This is the fixed base from which a robot arm hangs; 200 a year, IP55. Datum: shoulder axis, x to the rear, depths below the mounting face.

- Column: M12 at x −114/86, y ±100; 8 mm pins at x −126/102.
- Reducer output, depth 225: Ø97 pilot, twelve M5 on Ø72, driven from inside; 5 mm pin at 15°.
- Seal ring: bore 102, depth 212 to 227.5.
- Stop ring above it: bore 110.4, 7.94 thick; 16° tab at −90° to radius 83.5; 12° ears at 30°/150° to radius 71.5. Turns 21° to rubbers (14° long), 24° to metal, at 281 N m.
- Arm's lug: 24° wide, at 90° with the arm at zero; radius 76 to 83.5, up to depth 204.5, circles fully.
- Arm's zero ribs: 10 wide at x 0, out to y ±90, up to depth 215; the column's own ribs are read against them.
- Connector plate 152 × 110, x 66, depth 112, six M4.
- Lid Ø178, depth 7, eight M4 on Ø167.
- Cable sleeve Ø34, flange depth 192, two M4 on Ø46 along x; bracket, M4 at x −54.4, y ±8, depth 187.
- Earth screw: M4 at x 0, y 55, depth 187.

A hollow body with a thick floor and a wide flange suits a cored sand casting in A356; at 200 a year a die wouldn't pay. Seats are milled afterwards, and the outside is painted.

The barrel is Ø184 with walls of about 6 to 8 mm. At the two front corners, where the outside is squarer than the round room, they grow to about 15 mm low down and 18 mm near the flange, from which they can be fed. Its floor is 33 mm deep where the twelve reducer screws pass. The flange is 22 mm thick, and its top is relieved by 1 mm across the middle, so it bears at the two ends, by the bolts.

The stop ring and the lug run in two grooves with 12 mm of metal between them. The tab's pocket cuts through that metal, and its ends are the hard stop: 281 N m / 0.069 m on 12 × 7.94 mm is 43 MPa. Separate pockets hold the ears and rubbers.

The seal ring presses onto a 102.08 mm spigot. Round the lid, a gutter with two drains leads water out through the flange's front, and an O-ring groove seals inside the screws.

CAD program (CadQuery, mm):

```python
"""Pedestal."""

import math
import cadquery as cq

MOUNT_Z = 600  # mounting face
FLANGE_Z = 578  # underside of the mounting flange
BARREL_Z, COLLAR_Z = 394, 388  # lower ends of the pedestal's barrel and collar
BARREL_R = 92
COLLAR_R = 87
DRAFT = 2  # of ledges, from the castings' parting on the middle plane
BOW = 200  # radius of a blunt end in plan
FLANGE_ROWS = [(572, (-132, 108, 30, 900), (104, 108, 30, 900)), (578, (-136, 112, 32, 900), (108, 112, 32, 900)), (581, (-141, 117, 37, 900), (113, 117, 37, 900)),
               (587, (-144, 120, 40, 900), (116, 120, 40, 900)), (MOUNT_Z, (-144, 120, 40, 900), (116, 120, 40, 900))]
SHIELD_ROWS = [(440, (-97, 86, 64), (95, 94, 94), (0, 94.5)), (564, (-117, 92, 60), (97, 96, 96), (0, 96.5)), (571, (-121, 95, 60), (100, 99, 99), (0, 99.5)),
               (576, (-127, 100, 60), (105, 104, 104), (0, 104.5)), (580, (-135, 107, 62), (110, 109, 109), (0, 109.5))]
PEDESTAL_ROOM_ROWS = [(404, (-85, 84, 84), (85, 84, 84)), (458, (-85, 84, 84), (85, 84, 84)), (470, (-93, 86, 86), (85, 84, 84)), (570, (-109, 88, 88), (85, 84, 84)),
                      (583, (-72, 71, 71), (72, 71, 71))]
SHIELD_EDGE = [(-150, 467, 30, 0), (-99, 458, 40, 0), (-78, 452, 75, 0.2), (-26, 443, 92, 0.3), (-18, 448, 92, 0.3), (24, 552, 92, 0.3), (31, 558, 90, 0.3), (69, 568, 65, 0), (130, 583, 30, 0), (130, 595, 30, 0), (-150, 595, 30, 0)]
PORT_NOTCH = [(-160, 370, 0, 0), (130, 370, 0, 0), (130, 397, 0, 0), (69, 407, 60, 0), (69, 569, 60, 0), (130, 584, 0, 0), (130, 610, 0, 0), (-160, 610, 0, 0)]
UNIT_32 = {"out_z": 25, "shaft": 44, "out_d": 97, "out_pcd": 72}
UNIT_SCREWS = 12
J1_SEAL = (110, 150, 12)
PITCH = {3: 0.5, 4: 0.7, 5: 0.8, 6: 1, 8: 1.25}
CLEAR = {3: 3.4, 4: 4.5, 5: 5.5, 6: 6.6, 8: 9}
DRILL_POINT = 140
LEAD_IN = 0.5
STOCK = 2  # on cast pads


def ring(d, count, start=0):
    """Spots on a bolt circle."""
    return [(d / 2 * math.cos(math.radians(start + 360 * k / count)), d / 2 * math.sin(math.radians(start + 360 * k / count))) for k in range(count)]


def pairs(*spots):
    """Each spot and its mirror image."""
    return [(x, side * y) for x, y in spots for side in (-1, 1)]


def turned(profile):
    """A revolve of the (radius, z) corners about the upright axis."""
    return cq.Workplane("XZ").polyline(profile).close().revolve(360, (0, 0, 0), (0, 1, 0))


def pattern(spots, z, way, d, depth, kind="drill", through=False, plane=cq.Plane.named("XY")):
    """Like holes at the spots of a plane, from height z, upward (way 1) or downward (-1). kind: drill, tap or ream.

    A blind hole goes on at the drill's size and ends in its point."""
    if through:
        profile = [(0, 0.01), (d / 2, 0.01), (d / 2, -depth - 0.5), (0, -depth - 0.5)]
    else:
        r = (round(d - PITCH[d] + 0.01, 1) if kind == "tap" else round(d - 0.2, 1)) / 2
        deep = depth + (2.5 * PITCH[d] if kind == "tap" else 1)
        profile = [(0, 0.01), (d / 2, 0.01), (d / 2, -depth), (r, -depth), (r, -deep), (0, -deep - r / math.tan(math.radians(DRILL_POINT / 2)))]
    tool = turned(profile).val()
    places = [cq.Plane(plane.toWorldCoords((x, y, z)), normal=plane.zDir * -way) for x, y in spots]
    return cq.Workplane().newObject([tool.moved(cq.Location(place)) for place in places])


J1_SEAT_Z = 350
J1_OUT_Z = J1_SEAT_Z + UNIT_32["out_z"]
PILOT_DEPTH = 2.5  # of the recesses that centre parts on the units
FIT = 0.03  # play of a pilot
OUT_DOWEL_ANGLE = 15
J1_DOWEL = (5, 12)
WEAR_WALL = 4
WEAR_TIGHT = 0.08
J1_SPIGOT_D, J1_SPIGOT_Z = J1_SEAL[0] - 2 * WEAR_WALL + WEAR_TIGHT, J1_OUT_Z - PILOT_DEPTH
J1_STOP, J1_HARD_STOP = 181, 184  # where rubber is met, and where metal
NECK_LUG_SPAN = 24
TAB_SPAN = 16
TRAIL = J1_STOP - 180 + (NECK_LUG_SPAN + TAB_SPAN) / 2  # the ring's travel each way, to the rubber
TRAIL_DEPTH = 8.5
TRAIL_GROOVES = [(55, 63.2), (75.2, 84.3)]  # of the ring and of the lug
TAB_POCKET_SPAN = TAB_SPAN + 2 * (TRAIL + J1_HARD_STOP - J1_STOP)
EAR_ANGLES = (30, 150)
EAR_SPAN = 12
J1_BUMPER_SPAN = 14
EAR_POCKET_R, EAR_POCKET_CORNER, EAR_POCKET_SPAN = (58.5, 72.3), 4.5, EAR_SPAN + 2 * (TRAIL + J1_BUMPER_SPAN)
RING_SEAL_GROOVE = (3.175, 2)
FLANGE_RELIEF = (-98, 70, 1)  # from, to, depth
BOLT_SEAT_D, BOLT_SEAT_Z = 24, 581.5
PEDESTAL_FLOOR_Z, PEDESTAL_PAD_R, SHELF_Z = 408, 43, 413
LID_D = 178
LID_Z = 593
HATCH_R = 72
LID_SEAL = (150, 2.5)  # O-ring: bore, cord; the lid is screwed down on metal
GUTTER_D, GUTTER_Z, DRAIN_Y, DRAIN_W = 188, 591.5, 35, 9.525  # round the lid, with two drains to the flange's front
PORT_X = 66
PORT_Z = 488
PORT_L = 152
PORT_WALL_X = 57
PORT_WINDOW = (128, 86, 8)
PORT = cq.Plane((PORT_X, 0, PORT_Z), (0, 0, 1), (1, 0, 0))
PORT_SPOTS = pairs((-67, 49), (0, 49), (67, 49))
MARK = (5, 15, 409.5)  # zero mark of the shoulder: width, length, height
NECK_RIB = (10, 90)  # its mate, a rib on the arm's neck, which runs on over the pedestal's collar: width, reach
J1_SLEEVE = {"d": 34, "screw": 4, "spots": ring(46, 2), "seat": PEDESTAL_FLOOR_Z}
J1_BUNDLE_R = 13.5
BRACKET_W = 30
BRACKET_T = 1.9
BRACKET_SCREWS = 16
PEDESTAL_BRACKET_REACH = 27
LOOP_R = 33
PEDESTAL_BRACKET_X = -2 * LOOP_R - J1_BUNDLE_R - BRACKET_T
PEDESTAL_EARTH, EARTH_BOSS_D, EARTH_SEAT_Z = (0, 55), 16, 413
MOUNT_SPOTS = pairs((-114, 100), (86, 100))
MOUNT_HOLES = pattern(MOUNT_SPOTS, MOUNT_Z, -1, 14, 26, through=True)  # M12 on a 200 square
MOUNT_DOWELS = pattern([(-126, 0), (102, 0)], MOUNT_Z, -1, 8, 10, "ream")
LID_THREADS = pattern(ring(167, 8, 22.5), LID_Z, -1, 4, 7, "tap")
PORT_THREADS = pattern(PORT_SPOTS, 0, -1, 4, 10, "tap", True, plane=PORT)
J1_OUT_HOLES = pattern(ring(UNIT_32["out_pcd"], UNIT_SCREWS), J1_OUT_Z, 1, CLEAR[5], PEDESTAL_FLOOR_Z - J1_OUT_Z, through=True)
J1_DOWEL_HOLE = pattern(ring(UNIT_32["out_pcd"], 1, OUT_DOWEL_ANGLE), J1_OUT_Z, 1, J1_DOWEL[0], J1_DOWEL[1] - 5, "ream")
SHELF_THREADS = pattern(pairs((PEDESTAL_BRACKET_X + PEDESTAL_BRACKET_REACH, BRACKET_SCREWS / 2)), SHELF_Z, -1, 4, 9, "tap")
J1_SLEEVE_THREADS = pattern(J1_SLEEVE["spots"], J1_SLEEVE["seat"], -1, J1_SLEEVE["screw"], 10, "tap")
PEDESTAL_EARTH_THREAD = pattern([PEDESTAL_EARTH], EARTH_SEAT_Z, -1, 4, 9, "tap")


def end_circles(way, x, half, r, bow=BOW):
    """The circles (x, y, radius) of one end of a plan, from the middle outward."""
    if r >= half:
        return [(x - way * half, 0, half)]
    return [(x - way * bow, 0, bow), (x - way * bow + way * math.sqrt((bow - r) ** 2 - (half - r) ** 2), half - r, r)]


def plan(z, front, back, waist=None):
    """One row as a closed outline of arcs and tangents, symmetric about y = 0."""
    circles = end_circles(-1, *front) + ([(waist[0], 0, waist[1])] if waist else []) + end_circles(1, *back)[::-1]
    turns = [(math.atan2(b[1] - a[1], b[0] - a[0]) + math.acos(round((a[2] - b[2]) / math.dist(a[:2], b[:2]), 9))) % math.tau for a, b in zip(circles, circles[1:])]

    def spot(circle, turn, side=1):
        return cq.Vector(circle[0] + circle[2] * math.cos(turn), side * (circle[1] + circle[2] * math.sin(turn)), z)

    edges = [cq.Edge.makeThreePointArc(spot(c, t, -1), spot(c, tip), spot(c, t)) for c, t, tip in ((circles[0], turns[0], math.pi), (circles[-1], turns[-1], 0))]
    for side in (1, -1):
        edges += [cq.Edge.makeThreePointArc(spot(c, a, side), spot(c, (a + b) / 2, side), spot(c, b, side)) for c, a, b in zip(circles[1:], turns, turns[1:])]
        edges += [cq.Edge.makeLine(spot(a, t, side), spot(b, t, side)) for a, b, t in zip(circles, circles[1:], turns) if (spot(a, t) - spot(b, t)).Length > 0.01]
    return cq.Wire.assembleEdges(edges)


def body(rows):
    """The solid through the rows."""
    return cq.Workplane(obj=cq.Solid.makeLoft([plan(*row) for row in rows], True))


def side_view(corners, reach=135):
    """A side view drawn out both ways along y, with draft; where it leaves the skin, its faces lean as chamfers."""
    draft, ways = math.tan(math.radians(DRAFT)), []
    for a, b, c in zip(corners[-1:] + corners, corners, corners[1:] + corners[:1]):
        one, two = (cq.Vector(q[1] - p[1], 0, p[0] - q[0]).normalized() for p, q in ((a, b), (b, c)))
        ways.append((one + two) * (1 / (1 + one.dot(two))))

    def section(depth, side):
        spots = []
        for (x, z, half, lean), way in zip(corners, ways):
            y = {"middle": 0, "foot": max(half - 6, 2), "crest": half + 8, "far": reach}[depth]
            spots.append(cq.Vector(x, side * y, z) + way * (lean * min(max(half - y, -8), 6) + draft * (half - y)))
        return cq.Wire.makePolygon(spots, close=True)

    steps = ("foot", "crest", "far") if any(c[3] for c in corners) else ("far",)
    sections = [*(section(d, -1) for d in steps[::-1]), section("middle", 1), *(section(d, 1) for d in steps)]
    return cq.Workplane(obj=cq.Solid.makeLoft(sections, True))


def layer(rows, edge):
    """A raised layer: the part of a body that lies within a side view."""
    return body(rows).intersect(side_view(edge))


def pegs(spots, d, z0, z1):
    """Round bosses, or holes, at the spots, from z0 to z1."""
    return cq.Workplane(origin=(0, 0, z0)).pushPoints(spots).circle(d / 2).extrude(z1 - z0)


def block(x0, x1, y0, y1, z0, z1):
    return cq.Workplane().box(x1 - x0, y1 - y0, z1 - z0, centered=False).translate((x0, y0, z0))


def sector(radii, middle, span):
    """A pocket in the collar: a part of a ring about the angle `middle`."""
    inner, outer = ([ring(2 * r, 1, middle + way * span / 2)[0] for way in (-1, 0, 1)] for r in radii)
    return (
        cq.Workplane(origin=(0, 0, COLLAR_Z))
        .moveTo(*inner[0])
        .threePointArc(inner[1], inner[2])
        .lineTo(*outer[2])
        .threePointArc(outer[1], outer[0])
        .close()
        .extrude(TRAIL_DEPTH)
    )


def groove(radii, z0, z1):
    return turned([(radii[0], z0), (radii[1], z0), (radii[1], z1), (radii[0], z1)])


def seal_groove(seal, z):
    """The groove of an O-ring in the face at z."""
    r, (width, deep) = sum(seal) / 2, RING_SEAL_GROOVE
    return groove((r - width / 2, r + width / 2), z - deep, z)


def seat(d, z, way, depth, lead=LEAD_IN):
    """A bore with its lead-in, from the face at z."""
    r = d / 2
    return turned([(0, z), (r + lead, z), (r, z + way * lead), (r, z + way * depth), (0, z + way * depth)])


def mark_rib(side, z0, z1):
    """The rib by which the shoulder's zero is read, on one side."""
    width, reach = NECK_RIB
    plane = cq.Plane((0, side * (reach - 6), (z0 + z1) / 2), (1, 0, 0), (0, side, 0))
    return cq.Workplane(plane).rect(width + 1, z1 - z0).extrude(6, taper=5)


def zero_mark(side):
    return cq.Workplane("XZ", origin=(0, side * BARREL_R, MARK[2])).slot2D(MARK[1], MARK[0], 90).extrude(1, both=True)


pedestal_skin = (
    turned([(0, COLLAR_Z), (COLLAR_R, COLLAR_Z), (COLLAR_R, BARREL_Z - 0.5), (BARREL_R, BARREL_Z + 0.5), (BARREL_R, FLANGE_Z + 4), (0, FLANGE_Z + 4)])
    .intersect(side_view(PORT_NOTCH))
    .union(layer(SHIELD_ROWS, SHIELD_EDGE))
    .union(mark_rib(-1, COLLAR_Z, BARREL_Z + 2))
    .union(mark_rib(1, COLLAR_Z, BARREL_Z + 2))
    .union(layer(FLANGE_ROWS, [(-160, FLANGE_Z + 1, 90, 0), (130, FLANGE_Z + 1, 90, 0), (130, MOUNT_Z + 10, 0, 0), (-160, MOUNT_Z + 10, 0, 0)]))
)

port_window = cq.Workplane().box(24, PORT_WINDOW[1], PORT_WINDOW[0]).edges("|X").fillet(PORT_WINDOW[2]).translate((PORT_X, 0, PORT_Z))
pedestal_room = (
    body(PEDESTAL_ROOM_ROWS)
    .cut(block(PORT_WALL_X, 100, -100, 100, 390, 574))
    .union(pegs([(0, 0)], 2 * HATCH_R - 4, 578, MOUNT_Z + 8))
    .union(port_window)
    .cut(pegs([(0, 0)], 2 * PEDESTAL_PAD_R, 390, PEDESTAL_FLOOR_Z + STOCK))
    .cut(block(-100, -PEDESTAL_PAD_R + 4, -BRACKET_W / 2 - 2, BRACKET_W / 2 + 2, 390, SHELF_Z))
    .cut(pegs([PEDESTAL_EARTH], EARTH_BOSS_D, 390, EARTH_SEAT_Z + STOCK))
)

spigot_r, spigot_z = J1_SPIGOT_D / 2, J1_SPIGOT_Z
part = (
    pedestal_skin
    .union(turned([(0, spigot_z), (spigot_r - LEAD_IN, spigot_z), (spigot_r, spigot_z + LEAD_IN), (spigot_r, COLLAR_Z), (0, COLLAR_Z)]))
    .cut(pedestal_room)
    .cut(zero_mark(-1))
    .cut(zero_mark(1))
)

# mounting face and lid
# a drain runs from the middle of the gutter out through the flange's front
drain_start = -math.sqrt(((LID_D + GUTTER_D) / 4 + 3) ** 2 - DRAIN_Y ** 2)
drain_end = FLANGE_ROWS[-1][1][0] - DRAIN_W
drains = (
    cq.Workplane(origin=(0, 0, GUTTER_Z))
    .pushPoints(pairs(((drain_start + drain_end) / 2, DRAIN_Y)))
    .slot2D(drain_start - drain_end + DRAIN_W, DRAIN_W)
    .extrude(MOUNT_Z - GUTTER_Z)
)
part = (
    part
    .cut(block(*FLANGE_RELIEF[:2], -130, 130, MOUNT_Z - FLANGE_RELIEF[2], MOUNT_Z))
    .cut(pegs([(0, 0)], GUTTER_D, LID_Z, MOUNT_Z))
    .cut(groove((LID_D / 2 - 1, GUTTER_D / 2), GUTTER_Z, LID_Z))
    .cut(seal_groove(LID_SEAL, LID_Z))
    .cut(drains)
    .cut(pegs(MOUNT_SPOTS, BOLT_SEAT_D, 565, BOLT_SEAT_Z))
)

# connector face
part = part.cut(block(PORT_X, 80, -70, 70, PORT_Z - PORT_L / 2 - 1, PORT_Z + PORT_L / 2 + 1))

# floor, and the seat on the reducer
part = (
    part
    .cut(pegs([(0, 0)], 2 * PEDESTAL_PAD_R + 2, PEDESTAL_FLOOR_Z, SHELF_Z))
    .cut(seat(UNIT_32["out_d"] + FIT, spigot_z, 1, PILOT_DEPTH))
    .cut(pegs([(0, 0)], UNIT_32["shaft"] + 4, J1_OUT_Z, J1_OUT_Z + 2))
    .cut(seat(J1_SLEEVE["d"], PEDESTAL_FLOOR_Z, -1, PEDESTAL_FLOOR_Z - J1_OUT_Z))
    .cut(pegs([PEDESTAL_EARTH], EARTH_BOSS_D + 2, EARTH_SEAT_Z, EARTH_SEAT_Z + 4))
)

# ways of the trailing stop
for radii in TRAIL_GROOVES:
    part = part.cut(groove(radii, COLLAR_Z, COLLAR_Z + TRAIL_DEPTH))
# where the ring's tab lies, opposite the arm's lug; its two ends are the metal stop
part = part.cut(sector((TRAIL_GROOVES[0][0], TRAIL_GROOVES[1][1]), -90, TAB_POCKET_SPAN))
# each holds an ear of the ring, and a bumper at either end
for angle in EAR_ANGLES:
    part = part.cut(sector(EAR_POCKET_R, angle, EAR_POCKET_SPAN).edges("|Z").fillet(EAR_POCKET_CORNER))

for drilled in (MOUNT_HOLES, MOUNT_DOWELS, LID_THREADS, PORT_THREADS, J1_OUT_HOLES, J1_DOWEL_HOLE, SHELF_THREADS, J1_SLEEVE_THREADS, PEDESTAL_EARTH_THREAD):
    part = part.cut(drilled)

result = part
```
